This piece joins a ball nut to a press rod and slides in a 63 mm barrel at 250 mm/s. Datum: its upper face.

The nut's body, 40 mm across, enters 17 mm, followed by an M35 x 1.5 nose 10 mm long; its grease hole ends up 15.5 mm down, at any angle. The rod below has an M35 x 1.5 thread 13 mm long, bore 27; its end sits 32 mm down. Press force is 14 kN at peak, torque 12.4 N m.

It carries a split guide ring, 62.94 mm outside, 8 wide, 1.5 thick, and two opposite shoes, 24 x 8.06 x 6.2 mm with round ends, reaching 33.2 mm from the axis. The shoes run in tracks in the barrel's two sides, 8.14 mm wide, with floors 33.5 mm from the axis. An M6 nipple at the back and a 6 x 3 mm magnet at the front are needed. At the lower stop a 46 mm neck must lead the body by 5 mm. The nut must not unscrew. 400 a year.

Nut seat, both threads and ring groove must be coaxial, so the carrier is turned; pockets and cross holes are milled. It moves fast and holds fine threads, which points to 7075.

Nut and rod each butt on a shoulder, so press force bypasses the threads. At 14 kN the nut's shoulder, 246 mm², sees 57 MPa and the rod's, 257 mm², 54 MPa. A 1 mm gap below the nose makes sure the nut seats on its shoulder, and a 2.5 mm hole vents it.

The body is 62 mm across and 39 long, 0.5 mm clear of the barrel, so only ring and shoes touch. The ring sits near the top, far from the rod's other guide. Shoe pockets are 8 mm wide for a press fit, with floors 27 mm from the axis.

A ring groove at the nut's grease hole feeds it however the nut ends up turned. An M4 hole, 22 mm down, takes a set screw onto the nut's thread. The neck ends at 44 mm.

CAD program (OpenSCAD, mm):

```openscad
// Nut carrier.

$fn = 180;
eps = 0.01;

EDGE = 0.5;  // lead-in on turned corners
NOSE_EDGE = 0.1;
ROD_EDGE = 0.3;
RELIEF = 2.5;  // width of a thread relief
TAP_DRILL = 5;  // M6
PITCH = 1;
BARREL_BORE = 63;
NIPPLE_L = 5;
NUT_D = 40;
NUT_BODY_L = 33;
NUT_NOSE_D = 35;
NUT_NOSE_L = 10;
NUT_OUT = 16;
CARRIER_D = 62;
CARRIER_BODY_L = 39;
CARRIER_NECK_D = 46;
CARRIER_L = 44;
// the rod butts on a shoulder, clear of the nut's wiper, and breathes through the gap
NUT_GAP = 1;
NUT_PLAY = 0.03;
ROD_SEAT = 32;
// the groove feeds the nut's grease hole however the nut is turned
WAY_D = 2.5;
GREASE_GROOVE_D = 42;
GREASE_GROOVE_W = 3;
RING_T = 1.5;
RING_W = 8;
RING_DOWN = 2;
RING_PLAY = 0.06;
RING_END_PLAY = 0.1;
SHOE_L = 24;
SHOE_W = 8;
SHOE_T = 6.2;
SHOE_FLOOR = 27;
SHOE_DOWN = 24;
MAGNET_D = 6;
MAGNET_FLOOR = 27;
MAGNET_DOWN = 31;
ROD_D = 35;
ROD_BORE = 27;
RING_D = BARREL_BORE - RING_PLAY;
NUT_SEAT = NUT_BODY_L - NUT_OUT;
NUT_ROOM_L = NUT_SEAT + NUT_NOSE_L + NUT_GAP;
NIPPLE_DOWN = NUT_SEAT - GREASE_GROOVE_W / 2;
NUT_GRUB_DOWN = NUT_SEAT + NUT_NOSE_L / 2;
BREATHER_DOWN = NUT_ROOM_L - 1.5;
MAGNET_SEAT_D = MAGNET_D + 0.1;

SHOE_ANGLES = [0, 180];
BACK_ANGLE = 90;
FRONT_ANGLE = 270;

module carrier_outside() {
    r = CARRIER_D / 2;
    neck = CARRIER_NECK_D / 2;
    rotate_extrude()
        polygon([
            [0, 0],
            [r - EDGE, 0],
            [r, -EDGE],
            [r, -CARRIER_BODY_L + EDGE],
            [r - EDGE, -CARRIER_BODY_L],
            [neck, -CARRIER_BODY_L],
            [neck, -CARRIER_L + EDGE],
            [neck - EDGE, -CARRIER_L],
            [0, -CARRIER_L]
        ]);
}

module carrier_bore() {
    nut = (NUT_D + NUT_PLAY) / 2;
    nose = NUT_NOSE_D / 2;
    bore = ROD_BORE / 2;
    rod = ROD_D / 2;
    rotate_extrude()
        polygon([
            [0, eps],
            [nut + EDGE, eps],
            [nut + EDGE, 0],
            [nut, -EDGE],
            [nut, -NUT_SEAT],
            [nose + NOSE_EDGE, -NUT_SEAT],
            [nose, -NUT_SEAT - NOSE_EDGE],
            [nose, -NUT_ROOM_L],
            [bore + ROD_EDGE, -NUT_ROOM_L],
            [bore, -NUT_ROOM_L - ROD_EDGE],
            [bore, -ROD_SEAT + ROD_EDGE],
            [bore + ROD_EDGE, -ROD_SEAT],
            [rod, -ROD_SEAT],
            [rod, -CARRIER_L + ROD_EDGE],
            [rod + ROD_EDGE, -CARRIER_L],
            [rod + ROD_EDGE, -CARRIER_L - eps],
            [0, -CARRIER_L - eps]
        ]);
}

// A plain ring between two diameters.
module band(inner, outer, z, height) {
    rotate_extrude()
        translate([inner / 2, z])
            square([(outer - inner) / 2, height]);
}

// A blind hole below z = 0 with the drill's point, tapped to the depth thread.
module tapped_hole(d, drill, pitch, thread) {
    depth = thread + 3 * pitch;
    rotate_extrude()
        polygon([
            [0, eps],
            [d / 2, eps],
            [d / 2, -thread],
            [drill / 2, -thread],
            [drill / 2, -depth],
            [0, -depth - 0.18 * drill]
        ]);
}

module slot(length, width, height) {
    linear_extrude(height)
        hull()
            for (side = [-1, 1])
                translate([side * (length - width) / 2, 0])
                    circle(d = width);
}

// A place whose z axis points outward.
module radial(angle, radius, z) {
    rotate([0, 0, angle])
        translate([radius, 0, z])
            rotate([0, 90, 0])
                children();
}

difference() {
    carrier_outside();
    carrier_bore();

    band(ROD_BORE, GREASE_GROOVE_D, -NUT_SEAT, GREASE_GROOVE_W);
    band(ROD_BORE, NUT_NOSE_D + 0.4, -NUT_ROOM_L, RELIEF);
    band(ROD_BORE, ROD_D + 0.4, -ROD_SEAT - RELIEF, RELIEF);
    band(RING_D - 2 * RING_T, BARREL_BORE,
         -RING_DOWN - RING_W - RING_END_PLAY, RING_W + RING_END_PLAY);

    for (a = SHOE_ANGLES)
        radial(a, SHOE_FLOOR, -SHOE_DOWN)
            slot(SHOE_L, SHOE_W, SHOE_T);

    radial(BACK_ANGLE, CARRIER_D / 2, -NIPPLE_DOWN)
        tapped_hole(6, TAP_DRILL, PITCH, NIPPLE_L + EDGE);

    // grease way and breather
    for (down = [NIPPLE_DOWN, BREATHER_DOWN])
        radial(BACK_ANGLE, 0, -down)
            cylinder(d = WAY_D, h = CARRIER_D);

    // an M4 set screw locks the nut
    radial(FRONT_ANGLE, 0, -NUT_GRUB_DOWN)
        cylinder(r = 2, h = CARRIER_D);

    radial(FRONT_ANGLE, MAGNET_FLOOR, -MAGNET_DOWN)
        cylinder(d = MAGNET_SEAT_D, h = SHOE_T);
}
```
